An electronics box on a machine in a dusty hall gets hosed down and has to meet IP65. Design the seal between box and lid.

All positions are from the box's middle. Its rim is flat, 124 x 196 mm outside with 8 mm corners. The opening is 114 x 186 mm, its corners cut off at 45 degrees from (57, 77) to (41, 93) and rounded by 7 mm. The lid has the same outline, and four M4 screws at (±55, ±91) pull it down onto spacers 8 mm across and 2 mm high. The lid is thin and has no other support, so the seal must be soft. It has to stand 10 to 55 °C, and being opened for service. 300 a year.

Closed-cell foam suits a thin lid: it seals at low pressure and takes up no water. The sheet is 3 mm thick, and the spacers stop the lid at 2 mm, so at the screws the foam is squeezed by a third, however hard they are turned.

The outline follows the rim inside and out, which uses its whole width: 5 mm along the sides and more at the corners. The four holes are 8 mm across and fit round the spacers. At least 4 mm of foam remains between each spacer and the opening, so water that follows a screw still can't reach the inside.

Laser cutting needs no die, which 300 pieces a year would hardly repay.

The part in CadQuery (millimetres):

```python
"""Box gasket."""

import cadquery as cq

BOX = (124, 196, 44)
BOX_WALL = 5
BOX_POST = 8
GASKET = 3
LID_SPACER = (4.3, 8, 2)

BOX_CORNERS = [(sx * (BOX[0] / 2 - BOX_POST + 1), sy * (BOX[1] / 2 - BOX_POST + 1)) for sx in (-1, 1) for sy in (-1, 1)]


def make_box_gasket():
    inside = (
        cq.Workplane("XY")
        .box(BOX[0] - 2 * BOX_WALL, BOX[1] - 2 * BOX_WALL, GASKET, centered=(True, True, False))
        .edges("|Z")
        .chamfer(2 * BOX_POST + 5 - BOX_WALL)
        .edges("|Z")
        .fillet(7)
    )
    return (
        cq.Workplane("XY")
        .box(BOX[0], BOX[1], GASKET, centered=(True, True, False))
        .edges("|Z")
        .fillet(BOX_POST)
        .cut(inside)
        .faces(">Z")
        .workplane(origin=(0, 0, GASKET))
        .pushPoints(BOX_CORNERS)
        .hole(LID_SPACER[1])
    )


result = make_box_gasket()
```
